A servo motor's rotor shaft, 1,500 a year. Stations in mm from the mounting face, rearward positive:

- Pulley: bore 15.875, from -52.4; key 3/16 inch square, from -48.5 to -13.5.
- Seal lip on 15.875 near -2.
- Bearing, bore 17: 7.5 to 19.5, held by a 17 mm circlip in front.
- Rotor iron, bore 24: 39.7 to 140.3, pressed on from behind. A 5 mm ring at each end is located by a 3 mm pin in line with the key; a 24 mm circlip follows.
- Bearing, bore 15: 178.5 to 189.5.
- Encoder hub, bore 10, set screw at 205.5.
- Magnet hub, 210.5 to 218.5, set 90° from the key, held by an M4 end screw.

Loads: 15 N m, 420 N across at -31, 150 N endwise. 3,000 rpm.

Everything behind the front bearing slides on from the rear, so the diameters step down that way from a 27 mm collar: 24, 22, 20, 15 and 10. The collar stops the front ring.

The worst place is the front circlip groove, 16.2 mm at its root. There 420 N × 38.5 mm gives 39 MPa of bending, and peak torque brings it to 50. With three times for the notch, bending is 116 MPa; C45 endures about 250, so strength asks for no hardening.

The seal lip does ask for it. It rubs at 2.5 m/s and wants a track of at least 45 HRC; C45 left soft has about 200 HB, under 20 HRC, so the lip would wear a groove and leak. So the shaft is induction-hardened to 50–55 HRC from -6 to 2, 1 mm deep. That band ends 7.5 mm from the keyway and 4.4 mm from the circlip groove, which both stay soft.

It is turned between collet and tailstock, milled, hardened under the seal lip, then ground there and on its seats, which also takes out the distortion from hardening. The rotor seat is 24.04 mm for a press fit, but only on a land of about 12 mm at each end; a 23.5 mm waist between them shortens the hard pressing.

The keyway is open at the tip and ends 9.5 mm before the seal. It is 0.04 mm tight on the key. One flat, 4 mm from the axis, serves both the set screw and the magnet hub.

The part in CadQuery (millimetres):

```python
"""Shaft."""

import math
import cadquery as cq

LEAD = 0.5  # lead-in chamfer
KEY_PRESS = 0.04
HUB_PRESS = 0.04
M4 = (4, 0.7, 3.3)
M4_TAPPED = 10.5
M4_DRILLED = 13
FRONT_BEARING, REAR_BEARING = (17, 40, 12, 24.4), (15, 35, 11, 21.4)  # 6203 and 6202
FRONT_BEARING_AT, REAR_BEARING_AT = 7.5, 178.5
JOURNAL_OVER = 0.005
RETAINER_AT = FRONT_BEARING_AT + FRONT_BEARING[2]
BEARING_CLIP, ROTOR_CLIP = (16.2, 1, 1.1, 3.8), (22.9, 1.2, 1.3, 4.4)  # for 17 and 24 mm
STACK_AT, SHEETS, SHEET_T = 40, 200, 0.5
STACK_L = SHEETS * SHEET_T
STACK_END = STACK_AT + STACK_L
SHAFT_D, SHAFT_OUT = 15.875, 52.4  # induction-hardened to 50-55 HRC from -6 to 2, for the seal lip
KEY_W = 4.76
KEY_END = -13.5
KEY_R = 1.6
KEY_FLOOR, KEYSEAT_W = 5.2, KEY_W - KEY_PRESS  # the key is tight in the shaft and slides in a standard hub
CENTRE_D, CENTRE_ANGLE = 6.3, 60
JOURNAL_AT, BODY_D, COLLAR_AT, SHAFT_COLLAR_D, HUB_BORE = 4, 22, 29, 27, 24
HUB_LAND, WAIST_D, WAIST_RAMP = 12, 23.5, 2  # the hub grips at its two ends only
SHOULDER_AT, SHOULDER_D = 173, 20
STUB_AT, STUB_D, STUB_PLAY, SHAFT_END, TAIL_CENTRE_D = 191, 10, 0.01, 218.5, 5.5
FLAT_AT = 203.5
FLAT_R = 4
FLAT_CUTTER = 10
RING_T = 5
ROW_GAP = 0.6  # room for the scatter of magnets and hub
HUB_AT, HUB_END = STACK_AT - ROW_GAP / 2, STACK_END + ROW_GAP / 2
ROTOR_PIN_HOLE, ROTOR_PIN_DEPTH, ROTOR_PIN_DRILL, ROTOR_PIN_DRILLED = 2.98, 5.5, 2.8, 6.1
ROTOR_PINS_AT = (HUB_AT - RING_T / 2, HUB_END + RING_T / 2)
ROTOR_CLIP_AT = HUB_END + RING_T + 0.3
SHAFT_STEPS = [
    (SHAFT_D, -SHAFT_OUT, JOURNAL_AT),
    (FRONT_BEARING[0] + JOURNAL_OVER, JOURNAL_AT, RETAINER_AT),
    (BODY_D, RETAINER_AT, COLLAR_AT),
    (SHAFT_COLLAR_D, COLLAR_AT, HUB_AT - RING_T),
    (HUB_BORE + HUB_PRESS, HUB_AT - RING_T, HUB_END + 2 * RING_T),
    (BODY_D, HUB_END + 2 * RING_T, SHOULDER_AT),
    (SHOULDER_D, SHOULDER_AT, REAR_BEARING_AT),
    (REAR_BEARING[0] + JOURNAL_OVER, REAR_BEARING_AT, STUB_AT),
    (STUB_D - STUB_PLAY, STUB_AT, SHAFT_END),
]
CLIP_GROOVES = [(BEARING_CLIP[0], FRONT_BEARING_AT - BEARING_CLIP[2], FRONT_BEARING_AT), (ROTOR_CLIP[0], ROTOR_CLIP_AT, ROTOR_CLIP_AT + ROTOR_CLIP[2])]
WAIST = [(HUB_BORE / 2 + LEAD, HUB_END - HUB_LAND + WAIST_RAMP), (WAIST_D / 2, HUB_END - HUB_LAND - WAIST_RAMP),
         (WAIST_D / 2, HUB_AT + HUB_LAND + WAIST_RAMP), (HUB_BORE / 2 + LEAD, HUB_AT + HUB_LAND - WAIST_RAMP)]


def turned(points):
    """A closed outline of (radius, z) points, revolved about Z."""
    return cq.Workplane("XZ").polyline(points).close().revolve(360, (0, 0, 0), (0, 1, 0))


def ring(bore, outside, start, end):
    return cq.Workplane("XY", origin=(0, 0, start)).circle(outside / 2).circle(bore / 2).extrude(end - start)


def centre_depth(d):
    return d / 2 / math.tan(math.radians(CENTRE_ANGLE / 2))


def shaft_outline():
    """From the tip to the rear end, with a lead-in on every step."""
    points = []
    for k, (d, start, end) in enumerate(SHAFT_STEPS):
        before, after = SHAFT_STEPS[k - 1][0] if k else 0, SHAFT_STEPS[k + 1][0] if k + 1 < len(SHAFT_STEPS) else 0
        r = d / 2
        if 0 < d - before < 4 * LEAD:
            points += [(r, start + 3 * LEAD)]
        else:
            points += [(r - LEAD, start), (r, start + LEAD)] if before < d else [(r, start)]
        points += [(r, end - LEAD), (r - LEAD, end)] if after < d else [(r, end)]
    return points


def key_seat(width, length, height):
    """The key's seat: the inner end has round corners."""
    return (
        cq.Workplane("YZ", origin=(KEY_FLOOR, 0, KEY_END - length / 2))
        .rect(width, length)
        .extrude(height)
        .edges("|X and >Z")
        .fillet(KEY_R)
    )


shaft = turned([
    (0, centre_depth(CENTRE_D) - SHAFT_OUT), (CENTRE_D / 2, -SHAFT_OUT), *shaft_outline(),
    (TAIL_CENTRE_D / 2, SHAFT_END), (0, SHAFT_END - centre_depth(TAIL_CENTRE_D))])
shaft = shaft.cut(turned(WAIST))
for root, start, end in CLIP_GROOVES:
    shaft = shaft.cut(ring(root, SHAFT_COLLAR_D, start, end))
shaft = (
    shaft.copyWorkplane(cq.Workplane("XY", origin=(0, 0, SHAFT_END)))
    .pushPoints([(0, 0)])
    .cboreHole(M4[2], M4[0], M4_TAPPED, M4_DRILLED)
)
shaft = shaft.cut(key_seat(KEYSEAT_W, SHAFT_OUT, KEY_W))
# Holes for the balance rings' pins, in line with the keyway
shaft = (
    shaft.copyWorkplane(cq.Workplane("YZ", origin=(HUB_BORE / 2 + HUB_PRESS, 0, 0)))
    .pushPoints([(0, z) for z in ROTOR_PINS_AT])
    .cboreHole(ROTOR_PIN_DRILL, ROTOR_PIN_HOLE, ROTOR_PIN_DEPTH + HUB_PRESS, ROTOR_PIN_DRILLED + HUB_PRESS)
)
# Flat for the encoder's set screw and the magnet hub
flat = (
    cq.Workplane("YZ")
    .center(-FLAT_R - FLAT_CUTTER / 2, SHAFT_END)
    .slot2D(2 * (SHAFT_END - FLAT_AT) + FLAT_CUTTER, FLAT_CUTTER, 90)
    .extrude(STUB_D, both=True)
)
shaft = shaft.cut(flat)

result = shaft
```
